- Needed: a sliding clamp that stops a pump's rollers from dragging the tube through the head. A finger opens it from below.
- Datum, in mm: x right of the rotor's axis, y back from the head's front, z above the axis.
- Tube: 9.6 outside, upright at y 29.5, against a seat with ribs at x 28.8, z -28 and -32. It enters from the front, round a corner at x 37.7, y 18.
- Lane: y 43 to 52, z -30.1 to -24.7, from x -25.5 out through the head's side at x 38. Another slider lies below it, from y 43.1 back.
- Ledge: y 29.3, z -29; stop at x -9, to y 31.3.
- Spring: bore 9, along x at y 37.2, z -30. It pushes left at x -19 with 12 N, at most 29 N.
- Travel: 10 outward, 2 inward.
- Room: z -35.7 to -17; outside the head, whose underside is at z -38.5, down to the bench at z -72.5.
- Wiped with 70% ethanol.
- 2,000 a year.

The tube is on the right and the spring's end on the left, so a long stem joins a jaw to a hook. I mould it in acetal, which slides well and takes ethanol; 2,000 a year carry the tool.

The tube pushes 7.7 mm ahead of the spring's line: 12 x 7.7 = 92 N mm. Lane and ledge take this about 60 mm apart, with only 1.5 N each, so the clamp doesn't bind.

The hook is 4 mm thick and meets the stem over 5 mm of height: 29 x 5.9 / (5 x 4² / 6) = 13 MPa, low for acetal. Its lower half stops 0.5 mm ahead of the other slider. A tongue holds the spring.

A 120 degree notch centres the tube, and its blunt ridge presses between the seat's ribs. With the clamp pulled 10 mm, the jaw's 30 degree lead-in leaves 10.6 mm at the corner, enough for the tube.

A finger can't reach up behind the bar between jaw and stem: from y 34.5 to 43.1 that is 8.6 mm, where a fingertip is about 15 mm wide. So the bar has a 3 mm lip behind the tube, x 43.5 to 46.5 and y 38 to 54, down to z -48. A finger passes under it, where 24.5 mm are left above the bench, and hooks its last 9.5 mm, below the head.

The finger pulls with 34 N, the spring's 29 and some 5 of friction, 13 mm below the spring's line and 9 mm behind it, 16 mm off in all: 34 x 16 = 544 N mm. The lane takes this about 50 mm apart, with 11 N each, which makes those 5 N of friction, so the clamp doesn't bind. The lip's root bears 34 x 11.3 / (16 x 3² / 6) = 16 MPa and the pocketed stem 34 x 16 / 22 = 25 MPa, two fifths of acetal's strength.

Pockets leave a 2 mm floor in the stem, and a slot cores the finger bar where the stem joins it, against sink marks.

The part in CadQuery (millimetres):

```python
"""Right clamp."""

import cadquery as cq
from math import radians, tan

DRAFT = 1
LOWER_HALF = 38
PLAY = 0.2
BASE_D = 43
SPAN = (19.5, 39.5)
TUBE_Y = sum(SPAN) / 2
CLAMP_Y, CLAMP_TOP, CLAMP_OUT, CLAMP_IN, CLAMP_PULL = (7, 56), -18.5, 45, 2, 10
CLAMP_Z, STEM_H, STEM_T, HOOK_X, HOOK_T, HOOK_Y = -30, 5, 9, 19, 4, 29.5
JAW_X = 38
NOTCH = 3.5
LEAD_IN = 30
SPRING_D = 11
SPRING_WIRE = 1
SPRING_Y = 37.2
LIP, LIP_AT, LIP_END = (3, 16), (45, 46), -48  # the head's underside is at -38.5


def clamp_parting(side):
    return CLAMP_Z + side * PLAY / 2


def bar_pocket():
    """Cores the right finger bar from below, where the upper stem meets it."""
    return (
        cq.Workplane("XY", origin=(CLAMP_OUT - 2.9, BASE_D + STEM_T - 2.5, CLAMP_Z - 2))
        .slot2D(8, 1.8, 90)
        .extrude(STEM_H, taper=DRAFT)
    )


def clamp(side):
    """Drawn on the right; side 1 has its stem in the upper lane. The gap between jaw and stem, 8.6 mm, is too narrow for a finger, so a lip reaches below the head."""
    inner, (y0, y1), lead = LOWER_HALF + CLAMP_IN, CLAMP_Y, tan(radians(LEAD_IN))
    low, tail, face, back = CLAMP_Z - 2, -HOOK_X - HOOK_T, BASE_D + PLAY / 2, BASE_D + STEM_T - PLAY
    parting, tip = clamp_parting(side), JAW_X - NOTCH * tan(radians(30))

    def plane(z, x=0, y=0):
        return cq.Workplane("XY", origin=(x, y, z))

    # finger bar, with a lead-in for the tube
    foot = (
        cq.Sketch()
        .polygon([(inner, y0 + 2.5 / lead), (inner + 2.5, y0), (CLAMP_OUT, y0), (CLAMP_OUT, y1), (inner, y1), (inner, y0 + 2.5 / lead)])
        .vertices()
        .fillet(1.3)
    )
    top = (
        cq.Sketch()
        .polygon([(inner + 0.2, y0 + 6), (inner + 1.8, y0 + 3), (inner + 3, y0 + 3), (inner + 3, y1 - 2), (inner + 0.2, y1 - 2), (inner + 0.2, y0 + 6)])
        .vertices()
        .fillet(0.6)
    )
    rise = cq.Location(cq.Vector(0, 0, CLAMP_TOP - (CLAMP_Z + 2)))
    piece = (
        plane(CLAMP_Z + 2)
        .placeSketch(foot, top.moved(rise))
        .loft()
        .union(plane(CLAMP_Z + 2).placeSketch(foot).extrude(-4))
        .faces("<Z")
        .edges()
        .fillet(1)
    )

    # jaw: a lead-in and a notch of 120 degrees, with a blunt ridge that lies between the seat's ribs
    jaw = [
        (inner + 2, TUBE_Y - NOTCH - 1 - (inner + 2 - tip) / lead),
        (inner + 2, TUBE_Y + NOTCH + 1.5),
        (tip, TUBE_Y + NOTCH + 1.5),
        (tip, TUBE_Y + NOTCH),
        (JAW_X, TUBE_Y),
        (tip, TUBE_Y - NOTCH),
        (tip, TUBE_Y - NOTCH - 1),
    ]
    piece = piece.union(plane(parting).polyline(jaw).close().extrude(1.5, taper=20))

    # the lower half keeps the notch sharp down to its end
    outline = cq.Wire.makePolygon([cq.Vector(x, y, parting) for x, y in jaw], close=True)
    end = outline.offset2D(-1.5 * tan(radians(20)), "intersection")[0].moved(cq.Location(cq.Vector(0, 0, -1.5)))
    piece = piece.union(cq.Workplane(obj=cq.Solid.makeLoft([outline, end])))

    # stem
    piece = piece.union(
        plane(parting)
        .polyline([(tail, face), (inner + 3, face), (inner + 3, back), (tail, back)])
        .close()
        .extrude(side * STEM_H, taper=DRAFT)
    )

    # pockets core the stem
    pockets = cq.Sketch().rarray(15, 1, 4, 1).rect(13.4, 4).reset().vertices().fillet(1)
    piece = piece.cut(
        plane(parting + side * STEM_H, (inner - HOOK_X) / 2, (face + back) / 2)
        .placeSketch(pockets)
        .extrude(-side * (STEM_H - 2), taper=DRAFT)
    )

    # hook
    piece = piece.union(
        plane(parting)
        .polyline([(tail, HOOK_Y), (-HOOK_X, HOOK_Y), (-HOOK_X, face + 1), (tail, face + 1)])
        .close()
        .extrude(side * STEM_H, taper=DRAFT)
    )

    # its other half passes in front of the other stem
    piece = piece.union(
        plane(parting)
        .polyline([(tail, HOOK_Y), (-HOOK_X, HOOK_Y), (-HOOK_X, face - 0.5), (tail, face - 0.5)])
        .close()
        .extrude(-side * SPRING_D / 2, taper=DRAFT)
    )

    # tongue for the spring
    tongue = cq.Sketch().trapezoid(SPRING_D - 2 * SPRING_WIRE - 0.8, HOOK_X - CLAMP_PULL, 87, angle=-90)
    piece = piece.union(
        plane(parting - 1.5, -(HOOK_X + CLAMP_PULL) / 2 - 1, SPRING_Y)
        .placeSketch(tongue)
        .extrude(3)
    )

    # lip behind the tube, which a finger hooks from below
    lip = plane(parting, *LIP_AT).rect(*LIP).extrude(LIP_END - parting, taper=DRAFT)
    piece = piece.union(lip.faces("<Z").edges().fillet(0.8))

    # finger scallops, in front of the lip
    return piece.cut(
        plane(low)
        .pushPoints([(CLAMP_OUT + 3.2, y0 + k * (y1 - y0) / 4) for k in (1, 2)])
        .circle(4.5)
        .extrude(CLAMP_TOP - low, taper=-DRAFT)
    )


result = clamp(1).cut(bar_pocket())
```
